- Job: end stop for the turning column of a palletizing robot. It hangs under the turret's rim and pushes a swinging post on the base until the post's lever meets a buffer.
- Datum: column axis and the rim's flat underside.
- Rim: M16 thread at radius 280, 25 deep; two 16 mm dowels, 26 either side of it across the radius, standing 20 out.
- Post: 30 mm across, its top 27 below the rim. Its centre is at radius 325 in mid-swing and 313 when stopped.
- Room: the post's lever passes 46 below the rim. A screw head on the base reaches out to radius 258.
- Load: 7,300 N·m of drive torque, from either side. A blow at speed may spoil the dog, which must then be quick to change.
- Indoors, dusty. 200 a year.

The flank meets the post at radius 312, so the push is 7,300 / 0.312 = 23.4 kN. I mill the dog from 42CrMo4.

A block 32 × 78 and 43 high clears the lever by about 3 mm. Its finger reaches radius 342, past the post's outer edge at 340. The finger is 24 wide and 26 high. Where its 10 mm root radius ends, the lever is 6 mm: 23,400 × 6 / (26 × 24² / 6) = 56 MPa, with 38 MPa of shear. That leaves far more than three times the drive's push.

The dowels take the side load and the twist, at about 92 MPa of shear in each. Their holes are blind, so a pin can't drop out. The M16 head sinks 20 into the underside, clear of the lever. One screw releases a bent dog.

The part in FreeCAD (millimetres):

```python
"""Stop dog."""

import math
import FreeCAD as App
import Part
from FreeCAD import Vector

CLEARANCE = {4: 4.5, 6: 6.6, 8: 9, 10: 11, 12: 13.5, 16: 17.5, 24: 26}
COUNTERBORES = {8: 15, 10: 18, 12: 20, 16: 26}
DRILL_POINT = 140
DOWEL = (16, 40)
UP = Vector(0, 0, 1)


def outline(*nodes):
    """A face inside nodes that run anticlockwise, each a rounded corner: (x, y, radius)."""
    corners = [Vector(x, y, 0) for x, y, _ in nodes]
    bends = []
    for k, corner in enumerate(corners):
        radius = nodes[k][2]
        back = (corners[k - 1] - corner).normalize()
        ahead = (corners[(k + 1) % len(corners)] - corner).normalize()
        half_turn = (math.pi - back.getAngle(ahead)) / 2
        setback = radius * math.tan(half_turn)
        inward = (back + ahead).normalize()
        middle = corner + inward * (radius / math.cos(half_turn) - radius)
        bends.append((corner + back * setback, middle, corner + ahead * setback))
    edges = []
    for k, (start, middle, end) in enumerate(bends):
        edges.append(Part.LineSegment(bends[k - 1][2], start).toShape())
        edges.append(Part.Arc(start, middle, end).toShape())
    return Part.Face(Part.Wire(edges))


def symmetric(*nodes):
    """An outline from the nodes of its lower half, from left to right."""
    return outline(*nodes, *[(x, -y, radius) for x, y, radius in reversed(nodes)])


def reamed(at, d, depth):
    """An H7 hole for a pin, down from at; its drill goes a little deeper."""
    pilot = d - (0.3 if d < 13 else 0.5)
    points = [
        (0, -depth - 1 - point_of(pilot)),
        (pilot / 2, -depth - 1),
        (pilot / 2, -depth),
        (d / 2, -depth),
        (d / 2, 0),
        (0, 0),
    ]
    profile = Part.makePolygon([at + Vector(x, 0, z) for x, z in points + points[:1]])
    return Part.Face(profile).revolve(at, UP, 360)


def point_of(drill):
    return drill / 2 / math.tan(math.radians(DRILL_POINT / 2))


DOG_PINS = (-26, 26)
DOG_BLOCK, DOG_FINGER, DOG_HIGH, DOG_CORNER = (32, 78), (62, 24, 26), 43, 10  # origin on its underside


def dog_plan():
    (x, y), (reach, width, _) = DOG_BLOCK, DOG_FINGER
    return symmetric((-x / 2, -y / 2, 8), (x / 2, -y / 2, 8), (x / 2, -width / 2, DOG_CORNER), (reach, -width / 2, 2))


dog = dog_plan().extrude(UP * DOG_HIGH)
dog = dog.cut(Part.makeBox(DOG_FINGER[0], DOG_BLOCK[1], DOG_HIGH, Vector(DOG_BLOCK[0] / 2, -DOG_BLOCK[1] / 2, DOG_FINGER[2])))
dog = dog.removeSplitter()

dog = dog.cut(Part.makeCylinder(CLEARANCE[16] / 2, DOG_HIGH + 1))
dog = dog.cut(Part.makeCylinder(COUNTERBORES[16] / 2, 20))
for y in DOG_PINS:
    dog = dog.cut(reamed(Vector(0, y, DOG_HIGH), DOWEL[0], DOWEL[1] / 2 + 1))  # blind, so that no pin drops out

result = dog.removeSplitter()
Part.show(result)
```
